Two swinging blades are carried round under a mower deck by one rotating member, which this brief covers.

- It turns at 2,280 rpm about a vertical axis, driven with 28 N m.
- Above it is a hub with an 85 mm flange: four M10 screws on a 64 mm circle, at 45° to the line of the blades, and an M12 screw in the centre.
- The blades pivot 250 mm from the axis, on opposite sides. Each pivot is a bush clamped to the underside by an M12 bolt.
- Each blade pulls outward with 4.1 kN, along a line 14 mm below the underside.
- Wet grass, stones and grit. The clamped joints must not work loose.
- Balance matters at this speed.
- 500 a year.

The blades pull below the member, so they bend it as well as stretch it. I take a flat bar of S355, 8 mm thick. The moment about its middle is 4,100 × 18 mm = 74 N m. Through the pivot hole, where 43.5 mm of width is left, that gives about 160 MPa, and the direct pull adds 12 MPa.

The outline tapers from a 92 mm round at the hub, which covers the flange, to 56 mm rounds at the pivots. Both halves are alike, so the bar is balanced as cut.

The laser cuts outline and holes in one go: 12.5 mm for the three M12 bolts and 10.5 mm for the four M10 screws. The finish is zinc, because a powder coat would creep under the bolts and let them lose their clamp.

The part in FreeCAD (millimetres):

```python
"""Blade carrier."""

import math
import FreeCAD as App
import Part
from FreeCAD import Vector


def polar(radius, angle, centre=(0, 0)):
    return centre[0] + radius * math.cos(math.radians(angle)), centre[1] + radius * math.sin(math.radians(angle))


def heading(a, b):
    return math.degrees(math.atan2(b[1] - a[1], b[0] - a[0]))


def runs(circles):
    """The straight runs of a belt laid anticlockwise round (x, y, r) circles: start, end and outward angle of each."""
    out = []
    for a, b in zip(circles, circles[1:] + circles[:1]):
        angle = heading(a, b) - math.degrees(math.acos((a[2] - b[2]) / math.dist(a[:2], b[:2])))
        out.append((polar(a[2], angle, a), polar(b[2], angle, b), angle))
    return out


BLADE_R = 250
CARRIER_T = 8
CARRIER_SCREWS = [polar(32, a) for a in (45, 135, 225, 315)]


def hull(*circles):
    """The face inside a belt laid anticlockwise round (x, y, r) circles."""
    r, edges = runs(list(circles)), []
    for (a, b, angle), before, c in zip(r, r[-1:] + r, circles):
        middle = polar(c[2], angle - (angle - before[2]) % 360 / 2, c)
        edges.append(Part.Arc(Vector(*before[1], 0), Vector(*middle, 0), Vector(*a, 0)).toShape())
        edges.append(Part.LineSegment(Vector(*a, 0), Vector(*b, 0)).toShape())
    return Part.Face(Part.Wire(edges))


def round_holes(d, places):
    """Cutters for round holes through the carrier."""
    return [Part.makeCylinder(d / 2, CARRIER_T + 2, Vector(x, y, -1)) for x, y in places]


carrier = hull((BLADE_R, 0, 28), (0, 0, 46), (-BLADE_R, 0, 28), (0, 0, 46)).extrude(Vector(0, 0, CARRIER_T))
carrier = carrier.cut(
    round_holes(12.5, [(-BLADE_R, 0), (0, 0), (BLADE_R, 0)])
    + round_holes(10.5, CARRIER_SCREWS)
)

result = carrier
Part.show(result)
```
